- Holds the upper ends of two blade pivots on a drone's propeller hub. Datum: the hub's underside on the rotor axis, z up, mm.
- Pivots at x = ±35: 8 mm shoulders that end at z = 24.5, under 13 mm heads that reach z = 30.
- Under each head, a 16 mm disc spring takes 0.7 mm of height and presses with about 300 N.
- The blade stacks end in 22 mm washers at z = 20.7.
- A 7 mm centre post ends at z = 23.5, with an M3 thread.
- Each blade pulls outward with about 2 kN at 4,000 rpm; the pivots' lower ends are held in the hub.
- Blades swing beneath for packing. Spray and grit.
- 2,000 per year.

The pivots' height fixes the clamped thickness: 24.5 − 20.7 − 0.7 = 3.1 mm under each spring.

Around that floor stands a 22 mm round cap up to z = 30. It matches the washer below and sinks the screw head in a 16.6 mm recess, so nothing projects to catch.

A bridge 13 mm wide and 3.5 mm thick joins the caps and rests on the centre post at z = 23.5. If the plate takes half of each blade's pull, 1,000 N crosses the bridge. Two slots lighten it and leave (13 − 5) × 3.5 = 28 mm², or 36 MPa in tension. But the pivots pull at the floors' mid-height, z = 22.25, which is 3 mm below the bridge's own at z = 25.25. Without a prop, the bridge would bend under 1,000 × 3 = 3,000 N mm; over 8 × 3.5² / 6 = 16.3 mm³ that adds 184 MPa. The total of 220 MPa stays under the 240 MPa minimum yield of 6061-T6, but not by much. The post keeps the middle from sagging, which lowers the bending.

The piece is milled from flat bar in two set-ups. The pivot holes are reamed to 8.05 mm, because play there would let the blades rock. Anodising follows.

The model, in CadQuery:

```python
"""Hub plate."""

import cadquery as cq

CLEAR = {2.2: 2.4, 2.5: 2.9, 3: 3.4, 4: 4.5, 5: 5.5, 6: 6.6}  # clearance holes
PIVOT_R = 35
PIVOT_D = 8
PAD_D = 22
PAD_H = 12.5
HUB_WAIST = 8
POST_D = 7
POST_H = 23.5
HUB_PLATE_T = 3.1
WASHER_T = 1
BRIDGE_W, BRIDGE_T, BRIDGE_SLOT = 13, 3.5, (14, 5)  # the hub plate bridges the post, between two rounded caps that sink the pivots' heads
TOWER_TOP, TOWER_ROUND, TOWER_BORE = 30, 2, 16.6
SHOULDER_L, DISC_H = 12, 0.7  # the pivot's shoulder (ISO 7379, up to 0.25 longer) seats on the pad; a disc spring under its head clamps plate, washers and root with about 300 N
ROOT_T = SHOULDER_L - DISC_H - HUB_PLATE_T - 2 * WASHER_T
ROOT_TOP = PAD_H + ROOT_T + 2 * WASHER_T
PIVOTS = [(PIVOT_R, 0), (-PIVOT_R, 0)]

bridge = (
    cq.Workplane("XY", origin=(0, 0, POST_H))
    .rect(2 * PIVOT_R, BRIDGE_W)
    .extrude(BRIDGE_T)
    .pushPoints(PIVOTS)
    .circle(PAD_D / 2)
    .extrude(BRIDGE_T)
    .edges("|Z")
    .filter(lambda e: abs(abs(e.Center().y) - BRIDGE_W / 2) < 0.01)
    .fillet(HUB_WAIST)
)

BRIDGE_SLOTS = [(s * (PIVOT_R - PAD_D / 2 + POST_D / 2) / 2, 0) for s in (1, -1)]

plate = (
    cq.Workplane("XY", origin=(0, 0, ROOT_TOP))
    .pushPoints(PIVOTS)
    .circle(PAD_D / 2)
    .extrude(TOWER_TOP - ROOT_TOP)
    .faces(">Z")
    .edges()
    .fillet(TOWER_ROUND)
    .union(bridge)
)
plate = (
    plate.copyWorkplane(cq.Workplane("XY", origin=(0, 0, TOWER_TOP)))
    .pushPoints(PIVOTS)
    .cboreHole(PIVOT_D + 0.05, TOWER_BORE, TOWER_TOP - ROOT_TOP - HUB_PLATE_T)
)
slots = (
    cq.Workplane("XY", origin=(0, 0, POST_H))
    .circle(CLEAR[3] / 2)
    .pushPoints(BRIDGE_SLOTS)
    .slot2D(*BRIDGE_SLOT)
    .extrude(BRIDGE_T)
)

result = plate.cut(slots)
```
